- Stops the spool of a ratchet strap from unwinding. It slides radially, pushed inward by a coil spring. One per buckle, 100,000 a year.
- Datum: spool axis and mid-plane; distances run outward along the slide.
- Frame walls: 26 to 29 mm off the mid-plane, with guide slots 4.6 mm high, from 18.5 to 56.5 mm. From 34 to 39.6 mm a notch makes each slot 1.5 mm higher, on the side from which the wheels press.
- Ratchet wheels: 29.25 to 33.25 mm off it, tip radius 27.1, working faces radial. At radius 22 the tooth gap is 4.4 mm.
- Handle arms: 33.5 to 36.5 mm off it. Their cams push the pawl's inner edge outward to release it; their lobes stand at 47.2 mm to block it when the handle is shut.
- Spring: 10.5 mm across, seated on the frame at 66 mm, 16 mm long when fitted. A 7 x 5 mm hole there can guide the pawl.
- Strap roll: 50 mm wide, radius up to 29 mm.
- Load from each wheel, square to the slide: 10.9 kN in use, twice that without breaking.

The load comes square to the slide, so a flat plate lying in the frame slots passes it straight to the walls, with no pivot. I blank it from 4 mm C45 and harden it to about 42 HRC. The teeth bear on 4.1 x 4 mm, which is 670 MPa in use; twice that needs a pull test.

Two prongs reach in to 22 mm, 5.1 mm deep in the teeth. They stand 52.6 mm apart and the plate between them starts at 33 mm, so the strap roll passes. Each ear runs out to 41 mm, past the arm, so that the cam can push its inner edge. Its rear edge at 46 mm leaves 1.2 mm to the lobe, much less than the tooth depth.

A 6 x 4 mm tail carries the spring and enters the guide hole by 2 mm. Two dimples, 1.5 mm high, run 0.3 mm inside the walls and keep the pawl centred. With them the pawl is 5.5 mm high, so it goes in sideways before the wheels, held 2.2 mm inward of its place while each dimple passes through the slot's notch. The tail reaches to 68 mm and the slot only to 56.5 mm, so the pawl is moved 11 mm further inward while the tail passes the wall.

The part in CadQuery (millimetres):

```python
"""Holding pawl."""

import cadquery as cq

PLAY = 0.3  # each side of a pawl in its slot, and of the spool in its holes
CORNER_R = 1.5
EDGE_R = 0.6
WALL_IN = 26  # 52 between the walls, for 50 mm webbing
TAB_AT = 66
HOLD_GAP_X = WALL_IN + PLAY  # the prongs stay clear of the wound strap, with all their side play
HOLD_T = 4
EAR_X = 41
HOLD_TIP = 22
HOLD_REAR = 46
HOLD_GAP_Y, SCALLOP_R, SCALLOP_Y = 33, 12, 37
HOLD_BACK, BACK_X, TAIL_W, TAIL_END = 50, 23.5, 6, TAB_AT + 2
DIMPLE_H, DIMPLE_R, DIMPLE_GAP, HOLD_DIMPLE_D, HOLD_DIMPLE_Y = 1.5, 0.5, 0.3, 5, 39

HOLD_DIMPLES = [(side * (WALL_IN - DIMPLE_GAP - HOLD_DIMPLE_D / 2), HOLD_DIMPLE_Y) for side in (-1, 1)]

half = [(HOLD_GAP_X, HOLD_GAP_Y), (HOLD_GAP_X, HOLD_TIP), (EAR_X, HOLD_TIP), (EAR_X, HOLD_REAR),
        (BACK_X, HOLD_REAR), (BACK_X, HOLD_BACK), (TAIL_W / 2, HOLD_BACK), (TAIL_W / 2, TAIL_END)]
outline = half + [(-x, y) for x, y in reversed(half)]

# the two inner corners where the tail meets the back
upright = cq.selectors.StringSyntaxSelector("|Z")
root = cq.selectors.BoxSelector(
    (-TAIL_W / 2 - 1, HOLD_BACK - 1, -HOLD_T), (TAIL_W / 2 + 1, HOLD_BACK + 1, HOLD_T)
)

plate = (
    cq.Workplane("XY")
    .polyline(outline).close()
    .extrude(-HOLD_T)
    .moveTo(0, SCALLOP_Y - SCALLOP_R).circle(SCALLOP_R)
    .cutBlind(-HOLD_T)
)
plate = plate.edges(upright - root).fillet(CORNER_R)
plate = plate.edges("|Z").edges(root).fillet(EDGE_R)

dimples = cq.Workplane("XY").pushPoints(HOLD_DIMPLES).circle(HOLD_DIMPLE_D / 2).extrude(DIMPLE_H)
pockets = dimples.translate((0, 0, -HOLD_T))

result = plate.union(dimples).cut(pockets).faces(">Z").edges().fillet(DIMPLE_R)
```
